- Guides four flat cables that roll back and forth beside an arm, one for each moving cassette. 150 a year.
- Datum: seat on two posts at mid-height of the arm; x toward the cassettes, z up, y to the rear from the front post.
- Posts: M4 threads at y 0 and 480, z 0.
- Cables: 8 mm wide, 0.2 mm thick, each laid in a U with its width along x. Bend radius at least 8 mm. They enter at the rear; the foremost bend comes to y 4.
- Each cassette's finger, 8 mm wide in z, reaches in to x −5.2 and travels along y. The fingers are centred at z ±34.5 and ±52.5.
- A cover's inner face lies at x −8 and its top at z 62.5, with a bend of 1.5 mm inner radius between them. Moving parts pass at x +5.
- The cables must not touch each other or fall out.

The section is the same from end to end, which suits an extrusion: one die, then a saw cut and two holes. The duct is 500 mm long and runs 10 mm past each post.

Every cable gets its own tier, two above the seat and two below. The fingers' heights divide the space unequally. The inner tiers are 33.6 mm high and the outer ones 18.2 mm, so the cables roll on radii of about 16.5 and 9 mm, both above the limit.

Each tier is 9 mm deep for an 8 mm cable. Lips 1.5 mm high on floor and roof keep the cable in, and the slot between them lets the finger run with at least 1 mm to spare.

Walls are 1.4 mm thick. The middle band lies 6.2 mm forward of the duct's back. Without that recess the M4 heads would hit the cover, which is only 0.4 mm behind the tiers.

Both outer rear corners are rounded to 1 mm for the cover's bend. A square upper corner would clear the 1.5 mm radius by only 0.01 mm, and the cover might bind there. The rounding leaves 0.4 mm, whichever way up the duct is fitted.

The part in build123d (millimetres):

```python
"""Flex duct, drawn at its place in the machine: the brief's datum is at x -43, y 70, z 560."""

import math
from collections import namedtuple
from functools import cache
from build123d import *

X = Vector(1, 0, 0)
Y = Vector(0, 1, 0)
CLEAR = {2: 2.4, 3: 3.4, 4: 4.5, 5: 5.5, 6: 6.6, 8: 9}
ARM_Z = 560
SPINE_W = 26
SPINE_X = SPINE_W / 2
DUCT_Y, DUCT_POST_Y, DUCT_POST_L, DUCT_BACK, DUCT_T = (60, 560), (70, 550), 30, -50.6, 1.4  # way of the rolling flexes
DUCT_SHELF_Z = (6, 41, 60.6)
TIER_W = 9
DUCT_LIP = 1.5
Bore = namedtuple("Bore", "at along d depth tap thread sink ream flat", defaults=(0, 0, 0, 0, False))


def drilled(points, along, d, depth, sink=0, flat=False):
    return [Bore(tuple(p), tuple(along), d, depth, sink=sink, flat=flat) for p in points]


def aim(at, way):
    """A place whose z axis points the given way."""
    return Location(Plane(tuple(at), z_dir=tuple(way)))


def outline(*corners):
    """A sketch through corners (u, v), or (u, v, radius) where they are rounded."""
    with BuildSketch() as shape:
        Polygon(*[c[:2] for c in corners], align=None)
        for radius in sorted({c[2] for c in corners if len(c) > 2}):
            fillet([v for v in shape.vertices() if any(c[2:] == (radius,) and math.dist(c[:2], (v.X, v.Y)) < 1e-6 for c in corners)], radius)
    return shape.sketch


def prism(axis, sketch, start, end, mode=Mode.ADD):
    """Extrudes a sketch in (y, z) along X, in (x, z) along Y, or in (x, y) along Z."""
    plane = Plane.YZ if axis == X else Plane.XZ if axis == Y else Plane.XY
    extrude(Pos(axis * start) * plane.location * sketch, amount=abs(end - start), dir=axis * (1 if end > start else -1), mode=mode)


def turned(*corners, mode=Mode.ADD):
    """Revolves an outline in (radius, z) about Z."""
    revolve(Plane.XZ * outline(*corners), Axis.Z, mode=mode)


@cache
def hole_room(d, depth, tap, thread, sink, ream, flat):
    mouth = tap or ream or d
    steps = [(mouth / 2, -thread), (d / 2, -thread)] if thread else []
    top = [(sink / 2, 0), (mouth / 2, (mouth - sink) / 2)] if sink else [(mouth / 2, 0)]
    with BuildPart() as room:
        turned((0, 0), *top, *steps, (d / 2, -depth), (0, -depth - (0 if flat else 0.3 * d)))
    return room.part


def make_holes(holes):
    for kind in dict.fromkeys(h[2:] for h in holes):
        room = hole_room(*kind)
        with Locations(*[aim(h.at, -Vector(h.along)) for h in holes if h[2:] == kind]):
            add(room, mode=Mode.SUBTRACT)


DUCT_SEAT_X = -SPINE_X - DUCT_POST_L
DUCT_HOLES = drilled([(DUCT_SEAT_X - DUCT_T, y, ARM_Z) for y in DUCT_POST_Y], X, CLEAR[4], DUCT_T + 1)


def duct_section():
    """Two tiers above the middle band and two below, open toward the cassettes; one flex rolls in each, behind a lip on floor and roof."""
    back, t, (first, second, third) = DUCT_BACK, DUCT_T, DUCT_SHELF_Z
    wall, lip = back + t, back + t + TIER_W
    roof = lambda z: [(wall, z), (lip, z), (lip, z - DUCT_LIP), (lip + t, z - DUCT_LIP)]
    floor = lambda z: [(lip + t, z + t + DUCT_LIP), (lip, z + t + DUCT_LIP), (lip, z + t), (wall, z + t)]
    inside = [(DUCT_SEAT_X, first), (lip + t, first), *floor(first), *roof(second), *floor(second), *roof(third), (lip + t, third + t)]
    half = [*inside, (back, third + t, 1), (back, first), (DUCT_SEAT_X - t, first)]  # rounded to clear the bend of the arm's cover
    return outline(*[(x, ARM_Z + z, *r) for x, z, *r in half], *[(x, ARM_Z - z, *r) for x, z, *r in half[::-1]])


with BuildPart() as part:
    prism(Y, duct_section(), *DUCT_Y)
    make_holes(DUCT_HOLES)

result = part.part
```
